This is the fixed pedestal of a floor-standing robot arm. Heights are from its underside, positions from the swivel axis.
- It stands on a steel plate with four M16 threads, 202 mm to each side and 153 mm fore and aft, and two 10 mm dowels 190 mm to each side.
- A bought reducer sits at height 50: a 150 mm pilot, with eight M10 threads on a 116 mm circle that open downward. Its case, 226 mm across, turns above.
- A turntable 336 mm across starts at height 112, and a 360 mm drum at 123.
- A 50 mm tube with an 80 x 5 mm flange is screwed in from below, by four M4 on a 66 mm circle.
- Twelve cables come from a box 320 mm behind the axis and rise in that tube. The box is screwed to the pedestal by four M5, 72 mm to each side, at heights 26 and 95.
- A 22 mm stop pin, seated 40 mm deep up to height 76, stands 196 mm to one side.
- Loads: 1,500 N m tilting, 1,225 N m on the stop.
- 300 a year, at low cost. Weight is no concern.

Grey iron suits a part that may be heavy, and sand casting round cores gives the cable duct without a costly die. The drum has a 7 mm wall and a 12 mm floor, thickened to a boss under the reducer. It ends at height 121, 2 mm under the turning drum.

Four feet carry the bolts. Tilting fore and aft puts 1,500 / 0.306 / 2 = 2.5 kN on each, and a 10 mm rib leads it from drum to foot. One dowel has a round hole, the other a slot that points at it, so scatter in their distance doesn't stop assembly.

The rear duct has 6 mm walls. A notch in the floor lets the cables dive under it and come up in the tube. The stop pin takes 1,225 / 0.196 = 6.3 kN, so its boss, 46 mm across, runs down to the mounting face. A 30 x 74 mm slot in the top ring leaves the pin room to bend in a crash.

The model, in FreeCAD:

```python
"""Base."""

import math

import FreeCAD as App
import Part
from FreeCAD import Vector

X, Y, Z = Vector(1, 0, 0), Vector(0, 1, 0), Vector(0, 0, 1)
ORIGIN, DOWN = Vector(0, 0, 0), Vector(0, 0, -1)


class Holes:
    """A pattern of holes. Each place is a mouth, with z pointing out of the metal."""

    def __init__(self, places, d, depth, kind="through", sink=(0, 0), countersink=0):
        self.places = places
        self.d = d
        self.depth = depth
        self.kind = kind  # through, pointed (blind, with the drill's point), reamed, slot (along the place's x), tapped (blind) or tapped through
        self.sink = sink  # counterbore: diameter, depth
        self.countersink = countersink


def move(x, y, z):
    return App.Placement(Vector(x, y, z), App.Rotation())


def turn(axis, angle):
    return App.Placement(ORIGIN, App.Rotation(axis, angle))


def placed(shape, place):
    return shape.transformed(place.toMatrix())


def spaced(count, first=0):
    return [first + 360 * k / count for k in range(count)]


def circle_of(diameter, angles, z=0, down=False):
    """Places on a bolt circle at height z, looking up or down."""
    return [turn(Z, a) * move(diameter / 2, 0, z) * turn(X, 180 if down else 0) for a in angles]


SIDEWAYS = turn(Y, 90)  # turns z toward the right


def on_rim(radius, angle, z):
    """A place on a round face about z, looking outward."""
    return turn(Z, angle) * move(radius, 0, z) * SIDEWAYS


def zero_marks(*places):
    """Each axis has a gauge hole in both its links; the two stand in line at its zero"""
    return Holes(places, 3, 4, "pointed")


PITCH = {3: 0.5, 4: 0.7, 5: 0.8, 6: 1, 8: 1.25, 10: 1.5, 12: 1.75, 16: 2}
CLEAR = {3: 3.4, 4: 4.5, 5: 5.5, 6: 6.6, 8: 9, 10: 11, 16: 18}
DRAFT = 1.5
BLEND = 3
SLIP = 0.04  # a pilot is this much under its bore
SLOT_PLAY = (1, 0.02)  # a dowel that only clocks a part slides into a slot, this much longer and wider, that points at the pilot or at the other dowel
FLIP = turn(X, 180)
TUBE_SEAL = (50, 62, 7)
BASE_DOWEL = (10, 24)
STOP_D = 22
STOP_SEAT = 40
STOP_BOSS = 23
STOP_SCREW = (6, 10)
STOP_CLAMP = move(STOP_BOSS, 0, -10) * SIDEWAYS  # its set screw
BASE_DRUM, BASE_BORE, BASE_HEIGHT = 177, 170, 121
RING_RADIUS, RING_THICKNESS, RING_LIP = 232, 10, 20
FOOT_CENTRE, FOOT_RADIUS, FOOT_HEIGHT, FOOT_RIB = 240, 66, 27, 10
FOOT_POCKET = (14, 44)  # depth and half width, under each foot
FOOT_BOLT = (202, 153)
BASE_FLOOR = (38, 50)
BASE_BOSS = (84, 34, 53)  # radius, from, to
CARRIER_SEAT, CARRIER_D, CARRIER_CIRCLE = 50, 150, 116
DUCT_HALF_WIDTH, DUCT_Z, DUCT_END, DUCT_WALL = 88, (8, 113), -320, 6
DUCT_SCREWS = [(x, z) for x in (-72, 72) for z in (26, 95)]
DUCT_NOTCH = (60, 50)  # where the harness dives under the floor
CABLE_TUBE_D, CABLE_TUBE_CIRCLE, TUBE_FLANGE = TUBE_SEAL[0], 66, (80, 5)
TUBE_FACE = BASE_BOSS[1] + TUBE_FLANGE[1]
RING_CIRCLE, BASE_LUG = 416, (202, 36, 34)  # the lug: reach, width, height
SWIVEL_STOP, STOP_SLOT = move(196, 0, 76), (30, 74, 10)  # the slot in the ring lets it bend: width, length and corner radius
DOWEL_PLACES = [move(side * 190, 0, 0) for side in (-1, 1)]
BOLT_PLACES = [move(i * FOOT_BOLT[0], j * FOOT_BOLT[1], 0) for i in (-1, 1) for j in (-1, 1)]
SPARE_PLACES = [move(i * FOOT_BOLT[1], j * FOOT_BOLT[0], 0) for i in (-1, 1) for j in (-1, 1)]
FOOT_HOLES = Holes([move(0, 0, FOOT_HEIGHT) * p for p in BOLT_PLACES], CLEAR[16], FOOT_HEIGHT, sink=(30, 2))
SPARE_HOLES = Holes([move(0, 0, FOOT_HEIGHT) * p for p in SPARE_PLACES], CLEAR[16], FOOT_HEIGHT, countersink=CLEAR[16] + 1)
CARRIER_HOLES = Holes(circle_of(CARRIER_CIRCLE, spaced(8, 22.5), BASE_BOSS[1], True), CLEAR[10], CARRIER_SEAT - BASE_BOSS[1])
TUBE_TAPS = Holes(circle_of(CABLE_TUBE_CIRCLE, spaced(4, 45), TUBE_FACE, True), 4, CARRIER_SEAT - TUBE_FACE, "tapped through")
BASE_DOWEL_HOLE, BASE_DOWEL_SLOT = (Holes([p * FLIP], BASE_DOWEL[0], 13, kind) for p, kind in zip(DOWEL_PLACES, ("reamed", "slot")))
RING_TAPS_AT = circle_of(RING_CIRCLE, spaced(12)[1:], BASE_HEIGHT)
STOP_TAPS = Holes(RING_TAPS_AT, 6, BASE_HEIGHT - DUCT_Z[1] + DUCT_WALL, "tapped through")
RIM_TAP = Holes([on_rim(RING_RADIUS, 204, BASE_HEIGHT - 5)], 6, 10, "tapped")
BASE_STOP_HOLE = Holes([SWIVEL_STOP], STOP_D, STOP_SEAT, "reamed")
BASE_STOP_TAP = Holes([SWIVEL_STOP * STOP_CLAMP], STOP_SCREW[0], STOP_BOSS - STOP_D / 2 + 0.5, "tapped through")
BASE_MARK = zero_marks(on_rim(RING_RADIUS, 90, BASE_HEIGHT - 5))
DUCT_TAPS = Holes([move(x, DUCT_END, z) * turn(X, 90) for x, z in DUCT_SCREWS], 5, 10, "tapped")
# Bores that are machined in the casting: diameter, mouth, floor, lead-in. One with a lead-in is a fit.
BASE_SEATS = {
    "carrier recess": (CARRIER_D + SLIP, BASE_BOSS[2], CARRIER_SEAT, 0.5),
    "cable tube seat": (CABLE_TUBE_D, CARRIER_SEAT, TUBE_FACE - 1, 0.5),
    "cable tube's recess": (TUBE_FLANGE[0] + 1, BASE_BOSS[1], TUBE_FACE, 0),
    "turntable's clearance": (2 * BASE_BORE + 5, BASE_HEIGHT, BASE_HEIGHT - 9, 0),
}
SOCKET_Z = 52


def polygon(points, radius=0, where=lambda point: True):
    """A closed wire through corners; all of them, or those where asked, are rounded to one radius."""
    corners, arcs = [], []
    for i, p in enumerate(points):
        if not radius or not where(p):
            corners.append((p, p))
            arcs.append(None)
            continue
        u = (points[i - 1] - p).normalize()
        v = (points[(i + 1) % len(points)] - p).normalize()
        half = u.getAngle(v) / 2
        start = p + u * (radius / math.tan(half))
        end = p + v * (radius / math.tan(half))
        middle = p + (u + v).normalize() * (radius / math.sin(half) - radius)
        corners.append((start, end))
        arcs.append(Part.Arc(start, middle, end).toShape())
    edges = []
    for i, arc in enumerate(arcs):
        if arc:
            edges.append(arc)
        edges.append(Part.LineSegment(corners[i][1], corners[(i + 1) % len(corners)][0]).toShape())
    return Part.Wire(edges)


def rectangle(x0, x1, y0, y1, radius, inset=0):
    """A rounded rectangle, moved inward by the inset."""
    x0, x1, y0, y1 = x0 + inset, x1 - inset, y0 + inset, y1 - inset
    return polygon([Vector(x0, y0, 0), Vector(x1, y0, 0), Vector(x1, y1, 0), Vector(x0, y1, 0)], radius - inset)


def revolved(points, radius=0, where=lambda point: True):
    """A solid of (radius, z) corners, revolved about z."""
    section = Part.Face(polygon([Vector(r, 0, z) for r, z in points], radius, where))
    return section.revolve(ORIGIN, Z, 360)


def barrel(d, z0, z1, x=0):
    return Part.makeCylinder(d / 2, z1 - z0, Vector(x, 0, z0))


def bore(part, seats):
    for d, mouth, floor, lead in seats.values():
        out = math.copysign(1, mouth - floor)
        mouth_corners = [(d / 2, mouth - out * lead), (d / 2 + lead, mouth)] if lead else [(d / 2, mouth)]
        part = part.cut(revolved([(0, floor), (d / 2, floor)] + mouth_corners + [(0, mouth)]))
    return part


def lozenge(r0, r1, length):
    """Two circles on the x axis and the tangents between them."""
    sine = (r0 - r1) / length
    a, b = ([Vector(x + r * sine, side * r * math.sqrt(1 - sine**2), 0) for side in (-1, 1)] for x, r in ((0, r0), (length, r1)))
    return Part.Wire([
        Part.LineSegment(a[0], b[0]).toShape(),
        Part.Arc(b[0], Vector(length + r1, 0, 0), b[1]).toShape(),
        Part.LineSegment(b[1], a[1]).toShape(),
        Part.Arc(a[1], Vector(-r0, 0, 0), a[0]).toShape(),
    ])


def slot_outline(width):
    radius = (width + SLOT_PLAY[1]) / 2
    return lozenge(radius, radius, SLOT_PLAY[0]).translated(Vector(-SLOT_PLAY[0] / 2, 0, 0))


def drill(part, *patterns):
    for holes in patterns:
        if holes.kind == "pointed":
            tools = [revolved([(0, 0), (0, -holes.depth - 0.3 * holes.d), (holes.d / 2, -holes.depth), (holes.d / 2, 0)])]
        elif holes.kind == "slot":
            tools = [Part.Face(slot_outline(holes.d)).extrude(Vector(0, 0, -holes.depth))]
        else:
            tools = [Part.makeCylinder(holes.d / 2, holes.depth, ORIGIN, DOWN)]
            if holes.kind == "tapped":
                tools.append(Part.makeCylinder((holes.d - PITCH[holes.d]) / 2, holes.depth + 2.5 * PITCH[holes.d], ORIGIN, DOWN))
            if holes.sink[0]:
                tools.append(Part.makeCylinder(holes.sink[0] / 2, holes.sink[1], ORIGIN, DOWN))
            if holes.countersink:
                tools.append(Part.makeCone(holes.countersink / 2, holes.d / 2, (holes.countersink - holes.d) / 2, ORIGIN, DOWN))
        for tool in tools:
            part = part.cut([placed(tool, place) for place in holes.places])
    return part


def drafted(outline, z0, z1, edge):
    """An outline, given by its inset, drawn up from z0 to z1 with draft, its far edge rounded."""
    inset = (z1 - z0) * math.tan(math.radians(DRAFT))
    solid = Part.makeLoft([outline(0).translated(Vector(0, 0, z0)), outline(inset).translated(Vector(0, 0, z1))], True, True)
    return solid.makeFillet(edge, [e for e in solid.Edges if e.CenterOfMass.z > z1 - 0.1])


def blend(casting, radius, where=lambda spot: True):
    """Rounds the inside corners of the casting so far, all of them or those whose middle lies where asked."""
    solid = casting.Solids[0]
    corners = []
    for edge in solid.Edges:
        if edge.Degenerated:
            continue
        spot = edge.valueAt((edge.FirstParameter + edge.LastParameter) / 2)
        if not where(spot):
            continue
        faces = solid.ancestorsOfType(edge, Part.Face)
        first, last = (face.normalAt(*face.Surface.parameter(spot)) for face in (faces[0], faces[-1]))
        apart = first - last
        if apart.Length > 0.3 and solid.isInside(spot + apart.normalize() * 0.2, 1e-6, False):
            corners.append(edge)
    return solid.makeFillet(radius, corners)


def duct(wall, y, length):
    """The duct's box, less a wall all round, from y toward the front."""
    low, high = DUCT_Z
    side = DUCT_HALF_WIDTH - wall
    corners = [Vector(-side, y, low + wall), Vector(side, y, low + wall), Vector(side, y, high - wall), Vector(-side, y, high - wall)]
    return Part.Face(polygon(corners, 5)).extrude(Vector(0, -length, 0))


def base_casting():
    """The base as cast."""
    under, lip = BASE_HEIGHT - RING_THICKNESS, BASE_HEIGHT - RING_LIP
    base = revolved(
        [(0, 0), (BASE_DRUM, 0), (BASE_DRUM, under), (RING_RADIUS - 7, under), (RING_RADIUS - 7, lip), (RING_RADIUS, lip), (RING_RADIUS, BASE_HEIGHT), (0, BASE_HEIGHT)],
        3,
        lambda point: lip - 1 < point.z < under + 1,
    )
    foot = drafted(lambda inset: lozenge(FOOT_RADIUS + 4 - inset, FOOT_RADIUS - inset, FOOT_CENTRE - 120), 0, FOOT_HEIGHT, 5)
    rib_corners = [(BASE_BORE, 20), (FOOT_CENTRE + 14, 20), (FOOT_CENTRE - 28, 60), (BASE_DRUM + 22, under + 2), (BASE_BORE, under + 2)]
    rib = Part.Face(polygon([Vector(x, -FOOT_RIB / 2, z) for x, z in rib_corners])).extrude(Vector(0, FOOT_RIB, 0))
    pocket = drafted(lambda inset: rectangle(BASE_DRUM + 7, FOOT_CENTRE - 12, -FOOT_POCKET[1], FOOT_POCKET[1], 8, inset), -3, FOOT_POCKET[0], 4)
    for angle in spaced(4, 45):
        base = base.fuse(placed(foot, turn(Z, angle) * move(120, 0, 0))).removeSplitter()
        base = base.fuse(placed(rib, turn(Z, angle))).removeSplitter()
        base = base.cut(placed(pocket, turn(Z, angle)))
    reach, width, height = BASE_LUG
    lug = drafted(lambda inset: rectangle(-reach, 20 - BASE_BORE, -width / 2, width / 2, 7, inset), 0, height, 5)
    base = base.fuse(lug).removeSplitter()
    base = blend(base, BLEND)

    stop = SWIVEL_STOP.Base
    base = base.fuse(barrel(2 * STOP_BOSS, 0, stop.z, stop.x)).removeSplitter()
    slot = rectangle(stop.x - STOP_SLOT[0] / 2, stop.x + STOP_SLOT[0] / 2, -STOP_SLOT[1] / 2, STOP_SLOT[1] / 2, STOP_SLOT[2])
    base = base.cut(Part.Face(slot.translated(Vector(0, 0, stop.z + 1))).extrude(Vector(0, 0, BASE_HEIGHT)))

    base = base.fuse(duct(0, 0, -DUCT_END)).removeSplitter()
    base = base.cut(duct(DUCT_WALL, -120, 220))
    base = base.cut(barrel(2 * BASE_BORE, -10, BASE_HEIGHT + 10))
    base = base.fuse(barrel(2 * BASE_BORE + 2, *BASE_FLOOR)).removeSplitter()
    notch = rectangle(-DUCT_NOTCH[0] / 2, DUCT_NOTCH[0] / 2, -BASE_BORE - DUCT_NOTCH[1], -BASE_BORE + DUCT_NOTCH[1], 12)
    base = base.cut(Part.Face(notch.translated(Vector(0, 0, BASE_FLOOR[0]))).extrude(Vector(0, 0, BASE_FLOOR[1] - BASE_FLOOR[0])))
    base = base.fuse(barrel(2 * BASE_BOSS[0], BASE_BOSS[1], BASE_BOSS[2])).removeSplitter()
    base = base.cut(barrel(CABLE_TUBE_D - 6, 0, BASE_HEIGHT))
    for x, z in DUCT_SCREWS:  # corner bosses for the box's screws
        centre_x = math.copysign(abs(x) + 2.5, x)
        centre_z = z + math.copysign(3.5, z - SOCKET_Z)
        base = base.fuse(Part.makeBox(21, 18, 23, Vector(centre_x - 21 / 2, DUCT_END, centre_z - 23 / 2))).removeSplitter()
    return blend(base, BLEND - 1, lambda spot: math.hypot(spot.x, spot.y) < BASE_BOSS[0] + 1)


base = base_casting()
base = bore(base, BASE_SEATS)
base = drill(base, FOOT_HOLES, SPARE_HOLES, CARRIER_HOLES, TUBE_TAPS, STOP_TAPS, DUCT_TAPS, BASE_DOWEL_HOLE, BASE_DOWEL_SLOT, BASE_STOP_HOLE, BASE_STOP_TAP, RIM_TAP, BASE_MARK)

result = base.removeSplitter()
Part.show(result)
```
